- Idler shaft of a two-stage gear train, with an overload clutch on it.
- Datum: inner face of the rear bush, z = 0, +z forward.
- Bushes: 8 mm bore, z −8 to 0 and 30.5 to 38.5. A wall closes the rear one at z −8.
- Drives a gear of 55 teeth, module 1, 20°, 8 mm wide from z 21.5, at 36 mm centres. Ratio 55 to 17.
- Detent plate: z 17.1 to 20, fast in rotation, with a hexagon hole 12 mm across flats and 1.5 mm corner radii.
- Clutch gear: 11 mm bore, z 11 to 16.8, turns on the shaft when the clutch slips.
- Behind it: a race with a 10.1 mm bore and disc springs with 10.2 mm bores, then an M10x1 nut 5 mm thick, from z 2.1. Spring force 200 N.
- 2.1 N m at worst, 725 rpm, greased.
- 20,000 a year.

Everything in the clutch stacks against one shoulder, so the diameters fall toward the rear: pinion 19 mm, plate seat 13, gear seat 10.96, thread 10, journal 7.96. Each piece slides on from that end and the nut closes the stack.

I turn the shaft from 16MnCr5, hob the pinion into it and case harden, because teeth, gear seat and journals all rub. The tooth force is 2.1 / 0.0085 = 247 N, about 100 MPa at the root over 8 mm of face. The pinion is 10.2 mm long, so it overlaps its gear at both ends. Its root, 14.5 mm, stands above the 13 mm seat, and the hob runs out freely.

The plate is driven by a milled hexagon, 11.9 mm across flats. Its corners are cut back to 13 mm, clear of the radii in the hole.

The shoulders leave 0.5 mm of float between the bushes, and the rear end stays at least 0.3 mm off the wall.

CAD program (CadQuery, mm):

```python
"""Clutch shaft. Here z = 0 lies 48 mm in front of the brief's datum: the rear bush's inner face is at FLOOR_Z."""

import math
import cadquery as cq

EDGE = 0.3  # broken edges of turned pieces
BACK_Z = -52
FRONT_WALL = 4
FLOOR_Z = BACK_Z + FRONT_WALL
SECOND_M = 1
PINION_TEETH = 17
PINION_BACKLASH = 0.11  # taken off the teeth
BOSS_Z = -17
OUTPUT_Z = -26.5
BUSH_Z = BOSS_Z - 0.5
BUSH_L = 8
JOURNAL_D = 8
PLATE_T = 2.9
PLATE_AF = 12
CLUTCH_T = 5.8
CLUTCH_BORE = 11
PINION_Z = (OUTPUT_Z - 1.5, BUSH_Z - 0.3)
PLATE_Z = PINION_Z[0] - PLATE_T
CLUTCH_Z = PLATE_Z - 0.3 - CLUTCH_T
CLUTCH_THREAD = (FLOOR_Z + 0.2, -40)
CLUTCH_SHAFT = [(JOURNAL_D - 0.04, FLOOR_Z - BUSH_L + 0.5, CLUTCH_THREAD[0]), (10, CLUTCH_THREAD[0], CLUTCH_Z), (CLUTCH_BORE - 0.04, CLUTCH_Z, PLATE_Z),
                (13, PLATE_Z, PINION_Z[0]), (SECOND_M * (PINION_TEETH + 2), *PINION_Z), (JOURNAL_D - 0.04, PINION_Z[1], BUSH_Z + BUSH_L - 0.5)]


def polar(radius, angle):
    return radius * math.cos(math.radians(angle)), radius * math.sin(math.radians(angle))


def contour(steps):
    """(r, z) along turned steps with their edges broken."""
    points = []
    for k, (d, start, end) in enumerate(steps):
        for z, way in ((start, 1), (end, -1)):
            rise = (d - steps[k - way][0]) / 2 if 0 <= k - way < len(steps) else math.inf
            if rise > 2 * EDGE:
                points += [(d / 2 - EDGE, z), (d / 2, z + way * EDGE)][::way]
            else:
                points.append((d / 2, z + way * max(2 * rise, 0)))  # a low step is a ramp
    return points


def tooth_gaps(module, teeth, start, end):
    """What the hob takes out of a blank: 20 degree involute teeth stay, the first on +x."""
    pitch, pressure = module * teeth / 2, math.radians(20)
    base, root, tip = pitch * math.cos(pressure), pitch - 1.25 * module, pitch + module
    thick = module * math.pi / 2 - PINION_BACKLASH

    def half_angle(r):
        roll = math.acos(min(base / r, 1))
        return math.degrees(thick / 2 / pitch + math.tan(pressure) - pressure - math.tan(roll) + roll)

    step, middle = 360 / teeth, (base + tip) / 2
    sketch = (
        cq.Workplane("XY", origin=(0, 0, start))
        .circle(module * teeth)
        .moveTo(*polar(root, -half_angle(base)))
    )
    for angle in (k * step for k in range(teeth)):
        sketch = (
            sketch
            .lineTo(*polar(base, angle - half_angle(base)))
            .threePointArc(polar(middle, angle - half_angle(middle)), polar(tip, angle - half_angle(tip)))
            .threePointArc(polar(tip, angle), polar(tip, angle + half_angle(tip)))
            .threePointArc(polar(middle, angle + half_angle(middle)), polar(base, angle + half_angle(base)))
            .lineTo(*polar(root, angle + half_angle(base)))
            .threePointArc(polar(root, angle + step / 2), polar(root, angle + step - half_angle(base)))
        )
    return sketch.close().extrude(end - start)


shaft = (
    cq.Workplane("XZ")
    .polyline([(0, CLUTCH_SHAFT[0][1]), *contour(CLUTCH_SHAFT), (0, CLUTCH_SHAFT[-1][2])])
    .close()
    .revolve(360, (0, 0, 0), (0, 1, 0))
)
hexagon_radius = (PLATE_AF / 2 - 0.05) / math.cos(math.radians(30))
around_hexagon = (
    cq.Workplane("XY", origin=(0, 0, PLATE_Z))
    .circle(PLATE_AF)
    .polyline([polar(hexagon_radius, 60 * k) for k in range(6)])
    .close()
    .extrude(PLATE_T)
)

result = shaft.cut(tooth_gaps(SECOND_M, PINION_TEETH, *PINION_Z)).cut(around_hexagon)
```
